This gear takes torque from an idler and passes it to an output shaft on its own axis, in a skate's drive. Positions in mm from its toothed face on the motor side.

- Idler: 21 teeth, module 3, 20 degrees, 82.5 away, at 0 to 30. A 17-tooth pinion drives it; pinion to gear must give 2 to 1.
- Two needle bearings without inner rings, for a 52 mm raceway: at -22.5 to -0.5 and 28.5 to 50.5.
- Output shaft, pushed in from the far side once the gear is in place: hexagon 32 across flats, then a round shank of 37.97 from 25.4 outward.
- Peak torque 840 N m, in both directions. Beyond the gear, a pinion on the shaft drives two of the skate's rollers, one on either side. Their tooth forces balance, but if one roller drives alone, the outer bearing and its hub take about 60 kN.
- Grease lubrication, renewed yearly.
- Yearly need: 600.

A ratio of 2 from 17 teeth gives 34, which also fits the centre distance: 3 x (21 + 34) / 2 = 82.5.

The needles run straight on the hubs, so these must be as hard as a bearing ring. I use 16MnCr5, case-hardened, with the journals ground to 51.99. The same case serves the teeth, which see 840 / 0.051 = 16.5 kN.

The toothed part is 28 wide, not 30, because the outer bearing starts at 28.5; that leaves 0.5 to run free. Each hub is 23 long and covers its bearing's full width.

Inside, a broached hexagon of 32.1 takes the torque with a sliding fit. From 24 outward the bore opens to a ground 38 mm, which centres the shaft's shank; a hexagon alone would let it rock. Under the journals about 7 mm of wall remains. The bore is open at both ends, so the broach passes straight through.

The model, in CadQuery:

```python
"""Reduction gear."""

import math
import cadquery as cq

MODULE, PRESSURE_ANGLE, BACKLASH, FACE = 3, 20, 0.15, 30
REDUCTION_TEETH = 34
FRAME_T = 20
GEAR_FLOAT = 0.5
REDUCTION_BEARING = (52, 68, 22)  # RNA4909, C0 73 kN: about 10 kN on each, and 60 on the outer if one roller drives alone
REDUCTION_FACE = FACE + FRAME_T - REDUCTION_BEARING[2]
JOURNAL_FIT = 0.01
HEX_AF = 32
HEX_FIT = 0.1
SHANK_D = 38
SHANK_L = 26
HUB_L = REDUCTION_BEARING[2] + 2 * GEAR_FLOAT
LEAD_IN = 0.5


def on_circle(pcd, angle):
    return pcd / 2 * math.cos(math.radians(angle)), pcd / 2 * math.sin(math.radians(angle))


def disc(d, z0, z1):
    return cq.Workplane("XY", origin=(0, 0, z0)).circle(d / 2).extrude(z1 - z0)


def hexagon(across_flats, z0, z1):
    across_corners = across_flats / math.cos(math.radians(30))
    return cq.Workplane("XY", origin=(0, 0, z0)).polygon(6, across_corners).extrude(z1 - z0)


def tip_diameter(teeth, shift=0):
    return MODULE * (teeth + 2 + 2 * shift)


def gear_outline(teeth, shift=0):
    """Involute teeth, the first on +x."""
    pitch_r, tip_r = MODULE * teeth / 2, tip_diameter(teeth, shift) / 2
    base_r, root_r = pitch_r * math.cos(math.radians(PRESSURE_ANGLE)), tip_r - 2.25 * MODULE
    thickness = MODULE * (math.pi / 2 + 2 * shift * math.tan(math.radians(PRESSURE_ANGLE))) - BACKLASH

    def involute(r):
        angle = math.acos(min(base_r / r, 1))
        return math.tan(angle) - angle

    def flank(r, side, centre, wider=0):
        half = thickness / (2 * pitch_r) + involute(pitch_r) - involute(r) + wider / r
        return on_circle(2 * r, centre + side * math.degrees(half))

    def root_fillet(side, centre):
        return [flank(root_r, side, centre, (0.4 - 0.15 * shift) * MODULE), flank(root_r, side, centre), flank(start_r, side, centre)]

    start_r = max(base_r, root_r + 0.35 * MODULE)
    radii = [start_r + (tip_r - start_r) * (k / 4) ** 1.4 for k in range(5)]
    outline = cq.Workplane("XY").moveTo(*root_fillet(-1, 0)[0])
    for k in range(teeth):
        centre, following = 360 * k / teeth, 360 * (k + 1) / teeth
        outline = (
            outline.bezier(root_fillet(-1, centre))
            .spline([flank(r, -1, centre) for r in radii])
            .threePointArc(on_circle(2 * tip_r, centre), flank(tip_r, 1, centre))
            .spline([flank(r, 1, centre) for r in reversed(radii)])
            .bezier(root_fillet(1, centre)[::-1])
            .threePointArc(on_circle(2 * root_r, (centre + following) / 2), root_fillet(-1, following)[0])
        )
    return outline.close()


teeth, journal, top = gear_outline(REDUCTION_TEETH), REDUCTION_BEARING[0] - JOURNAL_FIT, REDUCTION_FACE + HUB_L
gear = (
    teeth.extrude(REDUCTION_FACE)
    .union(disc(journal, -HUB_L, top))
    .cut(hexagon(HEX_AF + HEX_FIT, -HUB_L, top))
    .cut(disc(SHANK_D, top - SHANK_L - 1, top))
    .edges("%CIRCLE and (>Z or <Z)")
    .chamfer(LEAD_IN)
)

result = gear
```
